Between a drone's legs hangs a floor that carries its batteries and its cargo. We build 60 a year. Datum: the floor's centre and top face, nose toward -y.

- Four leg clamps rest on it, with M5 bolts from below at (±125, ±54). The legs leave x ±137 free.
- Two packs, 3.05 kg each, stand side by side on a foam pad, 124 x 176 mm, which is cut out wherever the floor has a window. They are tied by one 20 mm strap that passes down at x ±66.
- Cargo: 20 kg on four slings of 20 mm webbing, 3 mm thick, close to the leg clamps. Count on 2 g.
- A battery box, 164 x 202 mm outside, of 1.2 mm sheet, stands round the packs. Its sides take M3 screws from below at (±73.5, ±70). Its front panel needs an M3 thread behind it at x 0, 11 mm up.

Rain must run out.

All loads come down on a flat floor, so I cut it from 3.04 mm 5052-H32 by laser. This alloy bends without cracking, which the front tab needs.

The middle has the box's own outline, 164 x 202 mm. Four ears reach out to the leg clamps, to x ±133. The sling slots, 22 x 7 mm, are in the ears, 25 mm from the bolts, so most of the cargo's weight never crosses the floor. Square laser-cut edges would chafe the webbing in flight until it drops the cargo, so all four slots have a 1 mm radius on both faces, milled before the tab is bent.

One tab, 16 mm wide, is bent up at the front and tapped M3 for the panel. Cuts beside it keep the bend from tearing.

Six 24 x 44 mm windows drain the floor and save weight. The middle pair makes the weakest section. At 2 g it sees about 10 N m on 105 mm of remaining width, or 64 MPa, without counting the box's help. The strap passes two 27 x 6 mm slots, which also drain the floor outside the pad.

The model, in FreeCAD:

```python
"""Tray. Its underside is z = 0, so the brief's datum, the top face, is at z = 3.04."""

import math

import FreeCAD as App
import Part
from FreeCAD import Vector

CLEAR = {3: 3.4, 4: 4.5, 5: 5.5}  # clearance holes, ISO 273 medium
LEG_Y = 54
TRAY_T = 3.04
TRAY_SCREW_X = 125
EAR_R = 8
TRAY_WINDOWS, TRAY_WINDOW = ((0, -62), (0, 62), (38, -62), (38, 62), (-38, -62), (-38, 62)), (24, 44)
SLING_SLOT = (100, 22, 7)  # x, length, width: the load's slings pass through the ears
SLING_EDGE = 1  # radius round these slots, on both faces: a square edge would chafe the webbing
STRAP_SLOT_X, STRAP_SIZE = 66, (20, 1.5)
TRAY_TAB = (16, 17, 11)  # width, height, hole
BOX_W = 164
BOX_L = 202
BOX_T = 1.21
FLANGE_HOLE = 8.5
BOX_FOOT_Y = 70
X = Vector(1, 0, 0)
Y = Vector(0, 1, 0)
Z = Vector(0, 0, 1)


def corners(x, y):
    return [(-x, -y), (x, -y), (x, y), (-x, y)]


def block(x, y, width, length):
    """A block as thick as the tray, centred on x, y."""
    return Part.makeBox(width, length, TRAY_T, Vector(x - width / 2, y - length / 2, 0))


def window(x, y, width, length, r):
    box = block(x, y, width, length)
    return box.makeFillet(r, [e for e in box.Edges if e.BoundBox.ZLength > TRAY_T / 2])


def slot(x, y, length, width):
    """A round-ended slot along y, length overall."""
    r = width / 2
    h = length / 2 - r
    a, b = Vector(x + r, y - h, 0), Vector(x + r, y + h, 0)
    c, d = Vector(x - r, y + h, 0), Vector(x - r, y - h, 0)
    wire = Part.Wire([
        Part.LineSegment(a, b).toShape(),
        Part.Arc(b, Vector(x, y + h + r, 0), c).toShape(),
        Part.LineSegment(c, d).toShape(),
        Part.Arc(d, Vector(x, y - h - r, 0), a).toShape(),
    ])
    return Part.Face(wire).extrude(Vector(0, 0, TRAY_T))


BOX_FOOT_SCREWS = corners(BOX_W / 2 - FLANGE_HOLE, BOX_FOOT_Y)
TRAY_END = BOX_L / 2 - BOX_T  # the end panels stand on the tray's ends
TAB_RELIEF = (3, 2 * TRAY_T + 1.5)


def tray_plate():
    """The flat tray, without its tab."""
    w, l = BOX_W / 2, BOX_L / 2
    ear = [(w, 8), (w + 20, 28), (TRAY_SCREW_X + EAR_R, LEG_Y - 8), (TRAY_SCREW_X + EAR_R, LEG_Y + 8), (w, l)]
    side = [(x, -y) for x, y in reversed(ear)] + ear
    outline = [Vector(x, y, 0) for x, y in side + [(-x, -y) for x, y in side]]
    plate = Part.Face(Part.makePolygon(outline + outline[:1])).extrude(Vector(0, 0, TRAY_T))
    plate = plate.makeFillet(6, [e for e in plate.Edges if e.BoundBox.ZLength > TRAY_T / 2 and e.BoundBox.XLength < 0.1 and e.BoundBox.YLength < 0.1 and abs(e.CenterOfMass.y) < l - 1])

    cuts = [window(x, y, *TRAY_WINDOW, 6) for x, y in TRAY_WINDOWS]
    cuts += [slot(x, y, *SLING_SLOT[1:]) for x, y in corners(SLING_SLOT[0], LEG_Y + 2)]
    cuts += [slot(x, 0, STRAP_SIZE[0] + 7, 6) for x in (STRAP_SLOT_X, -STRAP_SLOT_X)]
    for places, d in ((corners(TRAY_SCREW_X, LEG_Y), CLEAR[5]), (BOX_FOOT_SCREWS, CLEAR[3])):
        cuts += [Part.makeCylinder(d / 2, TRAY_T, Vector(x, y, 0)) for x, y in places]
    cuts.append(block(0, -l, TRAY_TAB[0] + 2 * TAB_RELIEF[0], 2 * (BOX_T + TAB_RELIEF[1])))
    return plate.cut(cuts)


def flange(plane, span, width, t, r, web):
    """A right-angle bend with its leg. The plane's origin is the outer corner, its x runs back along the web, its y up the leg."""
    c = r + t

    def point(x, y):
        return Vector(x, y, span[0])

    def bend(radius, start, end):
        m = c - radius * math.sqrt(0.5)
        return Part.Arc(start, point(m, m), end).toShape()

    leg = Part.makePolygon([point(0, c), point(0, width), point(t, width), point(t, c)])
    foot = Part.makePolygon([point(c, t), point(c + web, t), point(c + web, 0), point(c, 0)])
    section = Part.Wire(leg.Edges + [bend(r, point(t, c), point(c, t))] + foot.Edges + [bend(c, point(c, 0), point(0, c))])
    solid = Part.Face(section).extrude(Vector(0, 0, span[1] - span[0]))
    return solid.transformed(plane.toMatrix())


tray = tray_plate()
rims = [(e, e.CenterOfMass) for e in tray.Edges if abs(e.CenterOfMass.z - TRAY_T / 2) > 1]  # on the underside and the top face
tray = tray.makeFillet(SLING_EDGE, [e for e, mid in rims if abs(abs(mid.x) - SLING_SLOT[0]) < SLING_SLOT[2] and abs(abs(mid.y) - LEG_Y) < SLING_SLOT[1]])
tab_plane = App.Placement(Vector(0, -TRAY_END, 0), App.Rotation(Y, Z, X, "ZXY"))
tab = flange(tab_plane, (-TRAY_TAB[0] / 2, TRAY_TAB[0] / 2), TRAY_TAB[1] + TRAY_T, TRAY_T, TRAY_T, 2)
tray = tray.fuse(tab).removeSplitter()
tray = tray.cut(Part.makeCylinder(3 / 2, TRAY_T, Vector(0, -TRAY_END, TRAY_T + TRAY_TAB[2]), Y))

result = tray
Part.show(result)
```
